Under the robot's cross beam hangs a hood that keeps water and broken concrete in. You have its rear half.

Origin at the beam's middle, y forward, z up; the floor is at z = -702. End plates close the hood 2,000 mm apart. The lance works in a slot 90 mm wide, centred at y = 262, along the whole top. Above the slot a swinging bracket turns about an axis at z = -197. It sweeps a radius of 195 mm and reaches back to y = 135. The tracks end at y = -235.

An 8 mm rubber skirt hangs from the lower edge and reaches 82 mm beyond its screws. A 3 mm rubber lip half closes the slot, with its screws 77 mm from the slot's middle. Each rubber is clamped by a strip with eight M6 threads, 275 mm apart. Expect flying rubble and constant wet. 25 a year.

The swinging bracket sets the roof. Its lowest point is at -197 − 195 = -392, so the top lies at z = -397, 5 mm below. For the same reason the slot's edge at y = 217 stays flat: an upturned rim would be struck.

From there the 3 mm S235 sheet runs back to y = -48, then turns down in two bends to y = -170, z = -632. That keeps the foot 65 mm clear of the tracks. The bends stiffen the 2 m length, and the end plates are welded to its ends. S235 rusts in constant wet, so the hood is painted after welding.

The skirt's screws sit 20 mm from the lower edge, so the rubber ends about 9 mm above the floor. The lip's row is at y = 185.

All sixteen holes are slots, 10 x 6.6, lying lengthwise. Over a 1.9 m row they give each screw 2 mm either way to find its thread. Laser cutting and folding suit 25 a year.

The part in build123d (millimetres):

```python
"""Hood rear."""

import math
from build123d import *

SHEET, BEND_R = 3, 3
CLEAR = {4: 4.5, 5: 5.5, 6: 6.6, 8: 9, 10: 11, 12: 13.5, 16: 17.5, 20: 20.5}
BEAM_L = 2000
HOOD_TOP = -397
SLOT_W = 90
LANCE_Y = 262  # the slot in the hood and the lance in it
HOOD_REAR = [(-170, -632), (-75, -422), (-48, HOOD_TOP), (LANCE_Y - SLOT_W / 2, HOOD_TOP)]  # no rim at the slot's edge, where the bracket swings by
LONG_SKIRT_SCREWS = [275 * k - 962.5 for k in range(8)]
SLOT_LIP_REACH = SLOT_W / 2 + 32
UP = (0, 0, 1)
CUT = Mode.SUBTRACT


def outline(*points, r=0, mode=Mode.ADD):
    """Sketch feature: a polygon whose corners have the radius r, or their own third value."""
    with BuildSketch(mode=Mode.PRIVATE) as polygon:
        Polygon(*[p[:2] for p in points], align=None)
        for x, y, *own in points:
            if radius := (own or [r])[0]:
                fillet(polygon.vertices().sort_by_distance((x, y, 0))[0], radius)
    add(polygon.sketch, mode=mode)


def strip(points, t=SHEET, r=BEND_R):
    """Sketch feature: the section of a folded sheet, whose metal lies to the right of the line through the points."""
    line = [Vector(*p) for p in points]
    ways = [(b - a).normalized() for a, b in zip(line, line[1:])]
    face, back = [], []
    for point, before, after in zip(line, [ways[0], *ways], [*ways, ways[-1]]):
        turn = before.cross(after).Z
        inward = (before + after).cross(Vector(UP)) * (t / (1 + before.dot(after)))
        radii = (0, 0) if abs(turn) < 1e-6 else (r, r + t) if turn > 0 else (r + t, r)
        face.append((point.X, point.Y, radii[0]))
        back.append((point.X + inward.X, point.Y + inward.Y, radii[1]))
    outline(*face, *back[::-1])


def along_edge(a, b, run, hand=1):
    """A place on the outside of a folded sheet, run from a toward b; y points that way and z outward."""
    way = (Vector(0, *b) - Vector(0, *a)).normalized()
    return Plane(Vector(0, *a) + way * run, x_dir=(hand, 0, 0), z_dir=Vector(hand, 0, 0).cross(way)).location


REAR_SKIRT = along_edge(HOOD_REAR[1], HOOD_REAR[0], math.dist(*HOOD_REAR[:2]) - 20, -1)
SLOT_LIPS = [Pos(0, LANCE_Y, HOOD_TOP) * Rot(0, 0, a) * Pos(0, -SLOT_LIP_REACH, 0) for a in (0, 180)]


def hood_sheet(line, *rubbers):
    with BuildPart() as sheet:
        with BuildSketch(Plane.YZ):
            strip(line)
        extrude(amount=BEAM_L / 2, both=True)
        with BuildSketch(*[Plane(at * Pos(x, 0, 0)) for at in rubbers for x in LONG_SKIRT_SCREWS]):
            SlotOverall(10, CLEAR[6])
        extrude(amount=-SHEET, mode=CUT)
    return sheet.part


result = hood_sheet(HOOD_REAR, REAR_SKIRT, SLOT_LIPS[0])
```
